A small car's cabin is a 3 mm ABS shell that stands on a level plastic ledge, and this foot joins the two inside the right flank, at a point where an M6 x 20 screw with an 18 mm washer goes down from the cabin into the frame. From the screw's axis at the ledge's top face, the shell's inner surface lies 26 mm outboard, curves gently, faces about 5° forward of square and leans in slightly toward the top; the shell's lower rim must hang 2 mm above the ledge, and its position can be up to 1 mm out in any level direction. Someone leaning on the cabin pulls the foot up with 250 N; three a year are wanted, each to be fixed to a finished shell.

The back has to follow a doubly curved shell with an even 0.15 mm gap for adhesive. Nylon powder printing gives that surface directly and needs no supports, which suits three pieces a year.

The shape is an angle with two cheeks, all 6 mm thick. It is 40 mm wide and 45 mm high, so about 1,700 mm² is bonded above the shell's rim, and 250 N shears the joint with only 0.15 MPa. The screw holds 26 mm inboard of the bond, so at worst the pull also peels it, with 250 x 26 / (40 x 43² / 6) = 0.53 MPa at its edge; that is still little for a structural adhesive. The floor's underside stands on the ledge and so sets the 2 mm gap under the shell.

From the screw to the upright wall is 20 mm. Without the cheeks the floor would see 250 x 20 / 240 mm³ = 21 MPa, which PA12 bears; the cheeks make it stiffer still. They stand 28 mm apart, enough for the 18 mm washer and a straight key from above.

The screw hole is 8 mm, which gives the M6 screw the 1 mm of float that a formed shell needs.

The model, in build123d:

```python
"""Right side foot. x to the right, y forward, z up; the origin lies on the ground under the rear axle.
The screw's axis meets the ledge's top face at (342, 622, 355)."""

import functools
import math
from build123d import *

LENGTH = 1475
WIDTH = 990
HEIGHT = 1470
TAIL = -170
NOSE = TAIL + LENGTH
SIDES = (-1, 1)
CLEAR = {3: 3.4, 4: 4.5, 5: 5.5, 6: 6.6, 8: 9, 10: 11}
WALL = 3
BOND = 0.15
INSIDE = WALL + BOND
LINER, STRAP_W, BED = 2, 30, 2  # wall of door frame, jamb, seam straps and side windows; foam under the glazing
POD_ROWS = [(330, -72, 1277, 383, 310, 2.25), (460, -72, 1273, 378, 310, 2.3), (600, -70, 1250, 372, 310, 2.5), (750, -66, 1206, 367, 310, 2.6),
            (900, -61, 1143, 363, 310, 2.6), (1050, -53, 1066, 353, 310, 2.6), (1170, -38, 992, 338, 310, 2.6), (1260, -15, 927, 319, 320, 2.6),
            (1350, 28, 846, 291, 340, 2.6), (1410, 78, 772, 259, 360, 2.6), (1445, 135, 702, 207, 380, 2.6), (1463, 205, 625, 140, 395, 2.5), (HEIGHT, 320, 500, 60, 410, 2.4)]
NOSE_FULLNESS, KEEL = 2.4, 1.5  # the keel gives the front shells draft at their seam
POD_SEAM = 255  # the pod is formed in three shells
RIM_Z = 357
RIM_GAP = 2
ARCH_Y, ARCH_R, EASE_R, ARCH_BACK, ARCH_FORE = 240, 700, 120, 17, 23  # the lip rises over the rear wheels
ARCH_TOP = RIM_Z + (ARCH_R + EASE_R) * (1 - math.cos(math.radians(ARCH_FORE)))
LEDGE_Z, LEDGE_OUT, TUB_FLARE, SKIRT_Z = RIM_Z - RIM_GAP, 14, 14, 102
TUB_SPLIT = 600
DECK_Z, DECK_SLOPE, DECK_SET = 239, 33, 6
FIELD_UP = 5
KEY_UP = 36
SOCKET_X = 72
LAP = 16
STUD_X = 70
STUD_Z = (549, 1150)
STUD_GROMMET = (10, 4.8)
INDICATORS = [(173, 907), (202, 880), (173, 853)]
REAR_SONAR = (130, 443)
BEACON_Y = 410
BEACON_BOLT = 42
ANTENNA_AT = (146, 290)
HANDLE_AT = (405, 960)
DOOR = [(350, 455), (930, 455), (930, 790), (705, 1300), (350, 1300)]  # side view
WINDOW = [(445, 870), (825, 870), (665, 1235), (445, 1235)]
DOOR_R = 90
DOOR_GAP = 3
WINDOW_R = 70
FRAME_DEPTH, FRAME_EDGE, FRAME_STEP, WINDOW_STEP, LATCH_ACCESS = 26, -2, -25, 10, 34
JAMB_DEPTH = 16
JAMB_STEP = 12
LINER_DRAFT, LINER_R = 3, 4.5
HINGE_Z = (540, 760)
HINGE_OUT = 9
HINGE_SCREW = (44, (40, 180))
KEEPER_H = 110
REED = (6, 30)
REED_AT = (46, 24)
MAGNET_DROP = 10
HEAD_LAMP_AT = (1286, 560)
HEAD_LAMP_PITCH = 54
HEAD_LAMP_DIP = 3
FRONT_CAMERA_AT = (1246, 730)
REAR_CAMERA_Z = 1000
LENS_HOLE = 14
FRONT_SONAR_X, SONAR_OUT, SIDE_SONAR_Y, SIDE_CAMERA_Y, SENSOR_Z = 115, 13, 830, 760, 295
STOP_AT = (960, 640)
RIDER_STOP_AT = (760, 760)
CONSOLE_DEPTH = 50
FOOT_T, FOOT_HOLE, LEAD_HOLE = 6, 8, 8  # the feet float 1 each way on their screws
SENSOR_HOLE, LAMP_HOLE, SWITCH_HOLE, ANTENNA_HOLE = 22, 16.5, 20.5, 6.5
RAIL_X = 210
NOSE_Y = 1240
UPPER_TAIL = -12
SIDE_PAD_X = 342
PAD_HOLE = 22
NOSE_HOLE = 72
REAR_PAD_X = 190
REAR_PAD_HOLE = 32
REAR_FOOT_X = 2 * REAR_PAD_X - RAIL_X  # a straight driver reaches its screw through the rear opening


def even(rows, count):
    """Rows at even steps, on curves that pass through the given ones and never overshoot them."""
    steps = [math.hypot(b[0] - a[0], b[3] - a[3]) for a, b in zip(rows, rows[1:])]
    rates = [[(v - u) / h for u, v in zip(a, b)] for a, b, h in zip(rows, rows[1:], steps)]
    slopes = [rates[0], *([2 * p * q / (p + q) if p * q > 0 else 0 for p, q in zip(a, b)] for a, b in zip(rates, rates[1:])), rates[-1]]
    out = []
    for i in range(count):
        s, k = i * sum(steps) / (count - 1), 0
        while k < len(steps) - 1 and s > steps[k]:
            s, k = s - steps[k], k + 1
        t, h = s / steps[k], steps[k]
        out.append([(1 + 2 * t) * (1 - t) ** 2 * a + t * (1 - t) ** 2 * h * p + t * t * (3 - 2 * t) * b + t * t * (t - 1) * h * q for a, b, p, q in zip(rows[k], rows[k + 1], slopes[k], slopes[k + 1])])
    return out


def egg(z, rear, front, half, mid, fullness, count=32):
    """Points round a level, egg-shaped section, from the nose on."""
    points = []
    for k in range(count):
        s, c = math.sin(2 * math.pi * k / count), math.cos(2 * math.pi * k / count)
        n, depth = (NOSE_FULLNESS, front - mid) if c > 0 else (fullness, mid - rear)
        r = (abs(s) ** n + abs(c) ** n) ** (-1 / n)
        points.append(Vector(half * r * s, mid + depth * r * c, z))
    return points


def loop(points, from_tail=False):
    """A smooth closed line, which starts at the nose or at the tail."""
    start = len(points) // 2 * from_tail
    points = points[start:] + points[:start]
    return Wire([Edge.make_spline(points, periodic=True, parameters=list(range(len(points) + 1)))])


def keeled(points):
    """A smooth closed line whose two halves meet at the nose in a faint keel."""
    pace = (points[1] - points[-1]).length / 2
    tangents = [Vector(pace, 0, 0).rotate(Axis.Z, s * KEEL) for s in SIDES]
    return Wire([Edge.make_spline([*points, points[0]], tangents, parameters=list(range(len(points) + 1)), scale=False)])


@functools.cache
def pod_body(inset=0.0, smooth=False):
    """The pod as a solid, lofted through its rows; inset moves its surface inward, smooth leaves out the keel."""
    net, sections = [egg(*row) for row in even(POD_ROWS, 24)], []
    for i, row in enumerate(net):
        under, over, points = net[max(i - 1, 0)], net[min(i + 1, len(net) - 1)], []
        for k, point in enumerate(row):
            inward = (row[(k + 1) % len(row)] - row[k - 1]).cross(over[k] - under[k]).normalized()
            inward = Vector(inward.X, inward.Y, 0.5) if i == 0 else Vector(0, 0, -1) if i == len(net) - 1 else inward
            points.append(point + inward * inset)
        sections.append(loop(points, True) if smooth else keeled(points))
    return Solid.make_loft(sections)


def plan(z, grow, from_tail):
    """The pod's lowest section at height z, grown outward."""
    row = egg(z, *POD_ROWS[0][1:])
    return Face(loop([p + Vector(0, 0, 1).cross(row[(k + 1) % len(row)] - row[k - 1]).normalized() * grow for k, p in enumerate(row)], from_tail))


def tub_grow(z):
    return LEDGE_OUT + TUB_FLARE * (LEDGE_Z - z) / (LEDGE_Z - SKIRT_Z)


def rim_profile(drop=0.0):
    """Side view of all that lies under the pod's lip: a slope and an arch over the rear wheels that run out level."""
    with BuildSketch(Plane.YZ) as side:
        with BuildLine():
            arch = CenterArc((ARCH_Y, ARCH_TOP - ARCH_R), ARCH_R - drop, 90 + ARCH_BACK, -ARCH_BACK - ARCH_FORE)
            ease = JernArc(arch @ 1, arch % 1, EASE_R + drop, ARCH_FORE)
            tail = arch @ 0 - arch % 0 * 200
            Polyline(ease @ 1, (NOSE + 100, RIM_Z - drop), (NOSE + 100, 0), (tail.X, 0), tail, arch @ 0)
        make_face()
    return side.sketch


def slope_plane(drop):
    """The sloping part of the ledge, this far under the lip, at the rear feet; its y runs uphill."""
    normal = Vector(0, -math.sin(math.radians(ARCH_BACK)), math.cos(math.radians(ARCH_BACK)))
    tangent = Vector(0, ARCH_Y, ARCH_TOP - ARCH_R) + normal * (ARCH_R - drop)
    return Plane(tangent + Vector(0, 1, math.tan(math.radians(ARCH_BACK))) * (UPPER_TAIL + REAR_PAD_HOLE - tangent.Y + normal.Y * (RIM_GAP + WALL - drop)), x_dir=(1, 0, 0), z_dir=normal)


@functools.cache
def tub_body(inset=0.0, front=True):
    """The black base under the pod: a drafted wall with a rounded ledge."""
    with BuildPart() as tub:
        loft([plan(z, tub_grow(z) - inset, front) for z in (SKIRT_Z - 40, ARCH_TOP + 20)])
        extrude(rim_profile(RIM_GAP + inset), WIDTH, both=True, mode=Mode.INTERSECT)
        wall = max((f for f in tub.faces() if f.geom_type == GeomType.BSPLINE), key=lambda f: f.area)
        fillet([e for e in wall.edges() if e.bounding_box().min.Z > DECK_Z], 7 - inset)
    return tub.part


def deck_plane(up=0.0):
    """The slope between bumper and collar; its y runs uphill."""
    return Plane((0, TAIL + DECK_SET + 5, DECK_Z), x_dir=(1, 0, 0), z_dir=(0, -math.sin(math.radians(DECK_SLOPE)), math.cos(math.radians(DECK_SLOPE)))).offset(up)


def creases(body, sign=1, where=lambda box: box.max.Z > SKIRT_Z):
    """The hollow edges of a body, or with sign -1 its ridges; by default, those above the skirt's lower rim."""
    sides = {}
    for face in body.faces():
        for edge in face.edges().filter_by(lambda e: where(e.bounding_box(optimal=False))):
            sides.setdefault(edge, []).append((face.normal_at(edge @ 0.5), edge % 0.5))
    return [edge for edge, ((normal, along), *other) in sides.items() if other and sign * normal.cross(along).dot(other[0][0]) > 0.14]


def hollow(outer, inner, z):
    """The wall between two bodies, open underneath at height z."""
    faces, rims = [], []
    for body in (outer, inner):
        *skin, floor = body.split(Plane.XY.offset(z)).faces().sort_by(lambda f: abs(f.center().Z - z) < 1e-3 and f.geom_type == GeomType.PLANE)
        faces += skin
        rims.append(floor.outer_wire())
    return Solid(Shell([*faces, Face(rims[0], rims[1:])])).fix()


def rounded_outline(plane, corners, radius, grow=0.0):
    with BuildSketch(plane) as outline:
        Polygon(*corners, align=None)
        fillet(outline.vertices(), radius)
        if grow:
            offset(amount=grow)
    return outline.sketch


def door_outline(grow=0.0):
    return rounded_outline(Plane.YZ, DOOR, DOOR_R, grow)


def window_outline(grow=0.0):
    return rounded_outline(Plane.YZ, WINDOW, WINDOW_R, grow)


@functools.cache
def lined_cabin(liner, inset=0.0):
    """The cabin, less the drafted step that the door's "frame" or the "jamb" is formed over; inset moves through the liner's wall."""
    step, depth = (FRAME_STEP, FRAME_DEPTH) if liner == "frame" else (JAMB_STEP, JAMB_DEPTH)
    outer, reach = -385, 190
    at_door = lambda box: box.max.X < -100
    with BuildPart() as buck:
        extrude(Pos(outer, 0, 0) * door_outline(step + inset), reach, dir=(1, 0, 0), taper=LINER_DRAFT)
        if liner == "frame":
            extrude(Pos(outer + reach, 0, 0) * window_outline(WINDOW_STEP - inset), reach, dir=(-1, 0, 0), taper=LINER_DRAFT, mode=Mode.SUBTRACT)
        add(pod_body(depth + inset), mode=Mode.SUBTRACT)
    with BuildPart() as cabin:
        add(pod_body(INSIDE + inset))
        add(buck.part, mode=Mode.SUBTRACT)
        fillet(creases(cabin.part, 1, at_door), LINER_R + inset)
        fillet(creases(cabin.part, -1, at_door), LINER_R - inset)
    return cabin.part


def seat_on(body, start, way):
    """The plane that touches a body where a ray from inside leaves it; its z points outward."""
    ray = Axis(start, way)
    point, normal = max(body.find_intersection_points(ray), key=lambda hit: (hit[0] - ray.position).dot(ray.direction))
    normal = normal if normal.dot(ray.direction) > 0 else -normal
    upright = Vector(0, 0, 1) if abs(normal.Z) < 0.9 else Vector(0, 1, 0)
    return Plane(point, x_dir=upright.cross(normal), z_dir=normal)


def flank(side, y, z, body=None):
    return seat_on(body or pod_body(), (0, y, z), (side, 0, 0))


def end_face(end, x, z, body=None):
    """end: -1 the rear, 1 the front."""
    return seat_on(body or pod_body(), (x, POD_SEAM, z), (0, end, 0))


def aimed(x, y, z, dip=0):
    """A plane that faces straight ahead, tipped down by dip."""
    return Plane((x, y, z), x_dir=(-1, 0, 0), z_dir=Vector(0, 1, 0).rotate(Axis.X, -dip))


def moved_on(plane, x, y=0.0, z=0.0):
    return Plane(plane.from_local_coords((x, y, z)), x_dir=plane.x_dir, z_dir=plane.z_dir)


@functools.cache
def seats(name):
    """Where the fittings of one kind sit on the body."""
    return {
        "indicator": lambda: [end_face(-1, s * x, z, pod_body(-BED - WALL)) for s in SIDES for x, z in INDICATORS],
        "rear lens": lambda: [end_face(-1, 0, REAR_CAMERA_Z, pod_body(-BED - WALL))],
        "panel stud": lambda: [end_face(-1, s * STUD_X, z) for s in SIDES for z in STUD_Z],
        "rear sonar": lambda: [end_face(-1, s * REAR_SONAR[0], REAR_SONAR[1]) for s in SIDES],
        "sonar mount": lambda: [end_face(1, s * FRONT_SONAR_X, SENSOR_Z, tub_body()) for s in SIDES],
        "front sonar": lambda: [aimed(*(seat.origin + Vector(0, SONAR_OUT, 0))) for seat in seats("sonar mount")],
        "side sonar": lambda: [flank(s, SIDE_SONAR_Y, SENSOR_Z, tub_body()) for s in SIDES],
        "side camera": lambda: [flank(s, SIDE_CAMERA_Y, SENSOR_Z, tub_body()) for s in SIDES],
        "head lamp": lambda: [aimed((k - 1.5) * HEAD_LAMP_PITCH, *HEAD_LAMP_AT, HEAD_LAMP_DIP) for k in range(4)],
        "nose lead": lambda: [end_face(1, HEAD_LAMP_PITCH, HEAD_LAMP_AT[1]), end_face(1, (STRAP_W + LEAD_HOLE) / 2 + 1, FRONT_CAMERA_AT[1] + 4)],
        "antenna": lambda: [seat_on(pod_body(), (s * ANTENNA_AT[0], ANTENNA_AT[1], 1000), (0, 0, 1)) for s in SIDES],
        "stop": lambda: [flank(1, *STOP_AT)],
        "rider stop": lambda: [flank(1, *RIDER_STOP_AT).offset(-CONSOLE_DEPTH).reverse()],
        "latch": lambda: [flank(-1, *HANDLE_AT)],
        "reed": lambda: [Plane(seats("latch")[0].from_local_coords((REED_AT[0], -KEEPER_H / 2, -REED_AT[1])), z_dir=seats("latch")[0].y_dir)],
        "door magnet": lambda: [seat_on(make_door_frame(), seats("latch")[0].from_local_coords((0, (REED[1] - KEEPER_H) / 2 - MAGNET_DROP, -16)), (0, -1, 0))],
        "key": lambda: [moved_on(deck_plane(FIELD_UP), 0, KEY_UP)],
        "socket": lambda: [moved_on(deck_plane(FIELD_UP), SOCKET_X, KEY_UP)],
        "hinge screw": lambda: [seat_on(pod_body(), hinge_plane().from_local_coords((-100, s * HINGE_SCREW[0], z)), hinge_plane().x_dir) for s in SIDES for z in HINGE_SCREW[1]],
        "beacon screw": lambda: [Plane((s * BEACON_BOLT, BEACON_Y, HEIGHT)) for s in SIDES],
        "beacon lead": lambda: [Plane((20, BEACON_Y + 25, HEIGHT))],
        "rear foot": lambda: [moved_on(slope_plane(RIM_GAP), s * REAR_FOOT_X) for s in SIDES],
        "skirt screw": lambda: [Plane((s * SIDE_PAD_X, TUB_SPLIT - PAD_HOLE, LEDGE_Z)) for s in SIDES] + [moved_on(slope_plane(RIM_GAP), s * RAIL_X) for s in SIDES],
        "side foot": lambda: [Plane((s * SIDE_PAD_X, TUB_SPLIT + PAD_HOLE, LEDGE_Z)) for s in SIDES],
        "nose foot": lambda: [Plane((s * NOSE_HOLE, NOSE_Y - 5, LEDGE_Z)) for s in SIDES],
        "fairing screw": lambda: [Plane((0, NOSE_Y - 5, LEDGE_Z))],
    }[name]()


@functools.cache
def hinge_plane():
    """z is the door's axis, x points out of the flank, y toward the door."""
    low, high = (flank(-1, DOOR[1][0] + DOOR_GAP / 2, z) for z in HINGE_Z)
    foot, head = low.offset(HINGE_OUT).origin, high.offset(HINGE_OUT).origin
    up, out = (head - foot).normalized(), low.z_dir + high.z_dir
    return Plane(foot, x_dir=out - up * out.dot(up), z_dir=up)


def shell_holes(piece):
    """(seat, diameter) of each hole that is drilled through a shell."""
    def holes(*kinds, side=None):
        return [(seat, d) for name, d in kinds for seat in seats(name) if side is None or seat.origin.X * side > 0]

    if piece in SIDES:
        hinge = [(seat, CLEAR[4]) for seat in seats("hinge screw")[:2] if piece < 0]
        return holes(("nose lead", LEAD_HOLE), ("stop", SENSOR_HOLE + 0.5), ("beacon screw", CLEAR[6]), ("beacon lead", LEAD_HOLE), ("antenna", ANTENNA_HOLE), side=piece) + hinge
    return {
        "rear": lambda: holes(("rear sonar", SENSOR_HOLE), ("panel stud", STUD_GROMMET[0])),
        "door": lambda: holes(("latch", SWITCH_HOLE)) + [(seat, CLEAR[4]) for seat in seats("hinge screw")[2:]],
        "frame": lambda: [(seats("latch")[0].offset(-FRAME_DEPTH), LATCH_ACCESS)],
        "panel": lambda: holes(("indicator", LAMP_HOLE), ("rear lens", LENS_HOLE)),
        "skirt": lambda: holes(("key", SWITCH_HOLE), ("socket", SWITCH_HOLE), ("rear foot", 8), ("skirt screw", CLEAR[6])),
        "fairing": lambda: holes(("sonar mount", SENSOR_HOLE + 6), ("side sonar", SENSOR_HOLE), ("side camera", SENSOR_HOLE), ("side foot", 8), ("nose foot", 8), ("fairing screw", CLEAR[6])),
    }[piece]()


def drills(holes):
    return [Solid.make_cylinder(d / 2, 12, seat.offset(-8)) for seat, d in holes]


@functools.cache
def make_door_frame():
    """An inner panel, bonded to the skin round its edge and round the window: the two make a closed box."""
    with BuildPart() as frame:
        extrude(door_outline(FRAME_EDGE), WIDTH, dir=(-1, 0, 0))
        extrude(window_outline(-LAP), WIDTH, both=True, mode=Mode.SUBTRACT)
        add(hollow(lined_cabin("frame"), lined_cabin("frame", LINER), RIM_Z), mode=Mode.INTERSECT)
        add(drills(shell_holes("frame")), mode=Mode.SUBTRACT)
    return frame.part


seat = seats("side foot")[1]
width = 40
turn = -86

with BuildPart() as room:
    with BuildSketch(seat.offset(FOOT_T)), Locations(Rot(0, 0, turn)), Locations((0, 25)):
        RectangleRounded(width - 12, 100, 5)
    extrude(amount=45)
    add(pod_body(INSIDE + FOOT_T), mode=Mode.INTERSECT)
with BuildPart() as foot:
    with BuildSketch(seat), Locations(Rot(0, 0, turn)), Locations((0, 30)):
        RectangleRounded(width, 90, 4)
    extrude(amount=45)
    add(room.part, mode=Mode.SUBTRACT)
    with Locations(seat):
        Hole(FOOT_HOLE / 2, 20)
    add(pod_body(INSIDE), mode=Mode.INTERSECT)

result = foot.part
```
